The fingertips of a display hand are hollow, and the opening is on their back. This piece closes it and reads as a fingernail.

Datum: the end of the fingertip on the finger's axis; distances run back from it and up from the axis, in mm.

- The finger is 15 across. Its flat bed lies 4.35 up, is about 12.2 wide and starts 16.3 back with a rounded root. Toward the datum it rounds off with the fingertip: it is about 11 wide at 3.75 back and 9.4 at 2 back.
- The opening in the bed runs from 3.6 to 14.8 back and is 8.4 wide, with 2.9 corners. It narrows with depth; its rear wall slopes 3°.
- Rings slide over it, so nothing may stand above the finger's round.
- It must stay put under daily handling, show no gap into the hollow, and match the fingertip's bright metal look.
- 15,000 a year.

A matching metal look calls for the fingertip's own material and finish: moulded ABS, chrome plated. The nail is cemented to the bed, with the joint faces left bare.

It is 16 mm long and 10.8 mm wide, so it overlaps the 8.4 mm opening by 1.2 mm on each side and leaves a strip of bed 0.7 mm wide as an outline along the sides. Round the front the strip runs out, and the nail ends within about 0.1 mm of the fingertip's edge. Its top follows a radius of 7.2 mm. That is 0.3 mm below the finger's round, so a ring passes over it.

Underneath, a plug 1.2 mm deep enters the opening and locates the nail while the cement sets; its lower edge has 0.1 mm of play. The plug is a hollow rim with a wall of 0.8 mm at that edge; a solid one would add to the 2.85 mm already there and could sink the visible face. The gate sits at the root.

The rim stands straight, though the opening's front slopes. A rim of 1.2 mm that followed the slope would be 2.0 mm thick where it meets the nail: 70% of the 2.85 mm there, where about 60% is the usual limit against sink marks. One of 0.8 mm would come to 56% in the middle of the front, but at the front corners to 1.6 mm under 2.3 mm of nail, still about 70%. The straight rim is 0.84 mm thick where it meets the nail: 30% at the front, and about 45% along the sides, where the nail is 1.9 mm thick.

The nail's ends stand 2.85 mm high, and without draft they would drag in the mould and score the bright face. The outline therefore narrows upward by 1°, which takes 0.05 mm off each end at the top. The rim has 1° inside and out, so its hollow widens downward.

CAD program (CadQuery, mm):

```python
"""Finger nail."""

import math
import cadquery as cq

NAIL_D, NAIL_LENGTH = 15, 16  # the tip's diameter, the nail's length
NAIL_BED = 0.58
NAIL_WIDTH = 0.72
NAIL_ROOT = 0.55
NAIL_FRONT = 0.5
NAIL_SINK = 0.3
NAIL_DRAFT = 3
EDGE_DRAFT = 1  # of the nail's outline, and of its plug inside and out
HOLLOW_WIDTH, HOLLOW_FLOOR, HOLLOW_FLOOR_WIDTH = 0.56, -0.52, 0.4  # the tip is cored under its nail, in radii
HOLLOW_BACK, HOLLOW_FRONT, HOLLOW_FLOOR_FRONT, PLUG_H, PLUG_PLAY, PLUG_WALL = 1.2, 3.6, 9, 1.2, 0.1, 0.8


def tan(degrees):
    return math.tan(math.radians(degrees))


r = NAIL_D / 2


def pocket_section(down, play):
    """The outline of the pocket under a nail, so far below its bed."""
    share = down / ((NAIL_BED - HOLLOW_FLOOR) * r)
    back = -NAIL_LENGTH + HOLLOW_BACK + down * tan(NAIL_DRAFT) + play
    front = -HOLLOW_FRONT - share * (HOLLOW_FLOOR_FRONT - HOLLOW_FRONT) - play
    width = 2 * r * (HOLLOW_WIDTH + share * (HOLLOW_FLOOR_WIDTH - HOLLOW_WIDTH)) - 2 * play
    return (
        cq.Sketch()
        .push([((back + front) / 2, 0)])
        .rect(front - back, width)
        .reset()
        .vertices()
        .fillet(0.35 * min(width, front - back))
        .reset()
    )


def plug_block(play, draft):
    """A block as deep as the plug, with the fingertip on the origin. Its lower edge fits the pocket there with that play.
    It doesn't follow the pocket's slope, but widens upward by the draft; a negative draft narrows it."""
    lower = pocket_section(PLUG_H, play)
    upper = pocket_section(PLUG_H, play - PLUG_H * tan(draft))
    return (
        cq.Workplane("XY", origin=(0, 0, NAIL_BED * r - PLUG_H))
        .placeSketch(lower, upper.moved(cq.Location(cq.Vector(0, 0, PLUG_H))))
        .loft()
    )


outlines = []
for rise in (0, r):  # the outline narrows upward by its draft
    less = rise * tan(EDGE_DRAFT)
    root_x, front_x = NAIL_ROOT * r - NAIL_LENGTH, -NAIL_FRONT * r
    half_width = NAIL_WIDTH * r - less
    outlines.append(
        cq.Workplane("XY", origin=(0, 0, NAIL_BED * r + rise))
        .moveTo(root_x, half_width)
        .ellipseArc(NAIL_ROOT * r - less, half_width, 90, 270)
        .lineTo(front_x, -half_width)
        .ellipseArc(NAIL_FRONT * r - less, half_width, -90, 90)
        .close()
        .val()
    )

result = (
    cq.Workplane(obj=cq.Solid.makeLoft(outlines))
    .intersect(cq.Workplane("YZ").circle(r - NAIL_SINK).extrude(1.5 * NAIL_LENGTH, both=True))
    .union(plug_block(PLUG_PLAY, EDGE_DRAFT))
    .cut(plug_block(PLUG_PLAY + PLUG_WALL, -EDGE_DRAFT))  # the plug is a hollow rim
)
```
